Each phase of a 24 kV, 1,250 A breaker needs an insulating body that holds a vacuum interrupter upright on an earthed deck, with at least 480 mm of creepage and a 125 kV impulse rating. Above the deck, the interrupter (106 mm across, 215 mm high) ends at 505 mm; copper terminals 50 mm square are centred at 220 and 530 mm and end 80 mm behind the axis, where each takes an arm in a 66 mm sleeve with a silicone seal 5.5 mm thick and 50 mm long. A 44 mm tube surrounds the moving stem above the lower terminal; below it an insulating rod, 76 mm across its ribs, rises to 187 mm and pushes up with 2,408 N. The deck reaches 87 mm behind the axis and 110 mm in front, where an earthed steel wall rises to 615 mm; it takes four M10 flange bolts on a 136 mm square. Bodies stand 275 mm apart, and 1,800 are needed a year.

Epoxy is cast round interrupter, terminals and stem tube by pressure gelation, which leaves no air gap between them and the resin; 1,800 a year share one mould. Cast straight on the interrupter's ceramic, though, the resin shrinks some four times as much in cooling, and can crack at the interrupter's edges. So a silicone sleeve 2 mm thick lies between them, bonded to both and drawn over the interrupter's edges as far as its top cap and the stem tube. The cavity is 110 mm across to take it, 4 mm more than the interrupter, and 2 mm longer at each end.

The open foot decides the creepage. A plain bore from the lower terminal to the deck gives 6 + 35 + 189 = 230 mm. A skirt hanging 141 mm from the roof makes it 6 + 19 + 141 + 4 + 141 + 10 + 189 = 510 mm, or about 500 along the rounded corners. The skirt clears the rod's ribs by 3 mm.

Outside, eleven ribs 12 mm high lengthen the path. Resin round the interrupter's silicone sleeve is 13 mm thick. The ribs stand only 30 mm from the steel wall in front, too little air for 125 kV, so the resin must hold it: 125 / 13 = 9.6 kV/mm, where filled epoxy stands about 18 in short tests. That is the mean, though, and the field is higher at the interrupter's metal rims, so a first pole must pass the 125 kV impulse in front of such a wall.

Each arm's spout has a 74 mm bore, 50 mm deep. It leaves 4 mm round the sleeve, so the 5.5 mm seal is squeezed by about a quarter.

The rod's push loads the foot's thinnest ring with only 2,408 N / 3,590 mm² = 0.7 MPa. The 166 mm square flange fits the deck, and its corner bolts clear the ribs by 5 mm.

CAD program (CadQuery, mm):

```python
"""Pole. Epoxy, cast round the interrupter, the stem sleeve and both terminals. The drive rod runs in its open foot,
where a skirt makes the creepage path from the lower terminal to the deck 500 long."""

import cadquery as cq

ARM_PITCH = 310
LOWER_Z = 1280
FLANGE_T = 18
RAIL_Z = 875
POLE_DECK = 185
POLE_FOOT = 166
POLE_BOLT = 68
POLE_FACE = 80
TERMINAL = 50
POLE_LOWER = LOWER_Z - RAIL_Z - POLE_DECK  # terminals, from the pole's foot
POLE_UPPER = POLE_LOWER + ARM_PITCH
BOTTLE_D = 106
BOTTLE_H = 215
BOTTLE_CAP = 8
CUSHION = 2  # silicone sleeve bonded round the interrupter and over its edges, so that the shrinking resin doesn't crack there
TERMINAL_EDGE = 3
STEM_SLEEVE, TERMINAL_COVER = (44, 36), 6  # resin under the lower terminal
POLE_BORE, POLE_SKIRT, POLE_SKIRT_Z = (59, 57), (41, 47), 48  # radii of the foot, at its mouth and roof; of the skirt's root; its rim
SPOUT_D = 92
SPOUT_BORE = 74
SPOUT_L = 50

BOTTLE_TOP = POLE_UPPER - TERMINAL / 2
CLEARANCE = {4: 4.5, 5: 5.5, 6: 6.6, 6.4: 6.5, 8: 9, 10: 11, 12: 13.5, 16: 17.5}


def turned(*profile):
    """Revolves a profile of (radius, z) about z."""
    return cq.Workplane("XZ").polyline(profile).close().revolve(360, (0, 0, 0), (0, 1, 0))


def sheds(core, rim, places, root=12, edge=6):
    """Profile points of ribs that lengthen the creepage path, in rising order."""
    return [p for z in places for p in ((core, z - root / 2), (rim, z - edge / 2), (rim, z + edge / 2), (core, z + root / 2))]


def resin_flange(size, bolt):
    return (
        cq.Workplane("XY")
        .rect(size, size)
        .extrude(FLANGE_T)
        .edges("|Z")
        .fillet(15)
        .cut(cq.Workplane("XY").rarray(2 * bolt, 2 * bolt, 2, 2).circle(CLEARANCE[10] / 2).extrude(FLANGE_T))
    )


def terminal_block(z=0):
    return (
        cq.Workplane("XZ", origin=(0, -32, z))
        .rect(TERMINAL, TERMINAL)
        .extrude(-(POLE_FACE + 32))
        .edges("|Y")
        .fillet(TERMINAL_EDGE)
    )


r, top, bottle, under = 68, POLE_UPPER + 58, BOTTLE_TOP - BOTTLE_H, POLE_LOWER - TERMINAL / 2
roof, (inside, outside), sleeve, cap = under - TERMINAL_COVER, POLE_SKIRT, STEM_SLEEVE[0] / 2, BOTTLE_TOP - BOTTLE_CAP

pole = (
    turned((0, 0), (r, 0), *sheds(r, r + 12, (*range(70, 160, 28), *range(291, 470, 28))), (r, top), (0, top))
    .faces(">Z")
    .edges()
    .fillet(8)
    .union(resin_flange(POLE_FOOT, POLE_BOLT))
)

for z in (POLE_LOWER, POLE_UPPER):
    spout = cq.Workplane("XZ", origin=(0, 0, z)).circle(SPOUT_D / 2).extrude(-(POLE_FACE + SPOUT_L))
    bore = cq.Workplane("XZ", origin=(0, POLE_FACE, z)).circle(SPOUT_BORE / 2).extrude(-SPOUT_L)
    pole = pole.union(spout).cut(bore).cut(terminal_block(z))

cavity = turned(
    (0, 0), (POLE_BORE[0], 0), (POLE_BORE[1], roof), (outside, roof), (outside - 1, POLE_SKIRT_Z), (inside + 1, POLE_SKIRT_Z),
    (inside, roof), (sleeve, roof), (sleeve, bottle - CUSHION), (BOTTLE_D / 2 + CUSHION, bottle - CUSHION),
    (BOTTLE_D / 2 + CUSHION, cap + CUSHION), (0.3 * BOTTLE_D, cap + CUSHION),
    (0.3 * BOTTLE_D, BOTTLE_TOP), (0, BOTTLE_TOP),
)
cavity = (
    cavity.edges("%CIRCLE")
    .filter(lambda e: abs(e.Center().z - roof) < 0.1 and e.radius() > sleeve + 1)
    .fillet(4)
)
cavity = cavity.edges("%CIRCLE").filter(lambda e: abs(e.Center().z - POLE_SKIRT_Z) < 0.1).fillet(1.5)

result = pole.cut(cavity)
```
